Each battery of a drone is held down by a small rocking latch inside a moulded guide. This is the pivot the latch rocks on.

Measured from the middle of the latch, along the pivot:
- The latch is 12 mm wide, with a 4.2 mm bore, and swings 11°.
- Two ribs flank it. Their outer faces lie about 8.2 mm out.
- The guide's outer walls end 21.7 mm out. Ribs and walls all have 4 mm holes.
- The battery slides closely past the outer walls, so nothing may stand out there.
- Load: 230 N across the pivot, from an 11.5 kg battery at 2 g.
- It must not creep sideways under vibration, and must come out for service.
- Wet, dusty surroundings. Yearly need: 500.

Strength is no problem: 230 N in double shear over 12.3 mm² twice makes 9 MPa. What matters is that the pin stays put and doesn't rust in its holes. It is turned from 303 stainless, which cuts well.

At 3.95 mm it is free in the 4 mm holes, so it goes in by hand. At 42 mm long it reaches both outer walls and, while it is centred, ends 0.7 mm inside them.

A head or a ring at the ends would stand out into the battery's way. Instead, two grooves 0.7 mm wide and 3.2 mm in diameter, starting 8.4 mm from the middle, take E-rings just outside the ribs. The rings stop it both ways and pull off for service. But they are 0.6 mm thick and leave the pin 0.3 mm of play each way. An end of a 43 mm pin, only 0.2 mm inside while centred, can then stand out of its wall by up to 0.1 mm and rub on the battery. That is why the pin is 42 mm long: its ends stay at least 0.4 mm inside. The grooves lie outside the loaded length between latch and ribs. The ends have 0.3 mm chamfers to find the holes.

The model, in CadQuery:

```python
"""Latch pin. The latch turns freely on it.."""

import cadquery as cq

LATCH_PIN = (4, 42)  # its holes' diameter, and its length, which keeps its ends inside the guide's walls for all the rings' play
LATCH_PIN_PLAY, PIN_GROOVE_X, E_CLIP, E_GROOVE_W = 0.05, 8.4, (3.2, 7, 0.6), 0.7  # the solid pin lies in both walls and both ribs; DIN 6799 rings outside the ribs keep it there
BOTH = (1, -1)

radius, length = (LATCH_PIN[0] - LATCH_PIN_PLAY) / 2, LATCH_PIN[1]

pin = cq.Workplane("XY").circle(radius).extrude(length / 2, both=True).faces("<Z or >Z").edges().chamfer(0.3)

for side in BOTH:
    groove = (
        cq.Workplane("XY", origin=(0, 0, side * PIN_GROOVE_X))
        .circle(LATCH_PIN[0])
        .circle(E_CLIP[0] / 2)
        .extrude(side * E_GROOVE_W)
    )
    pin = pin.cut(groove)

result = pin
```
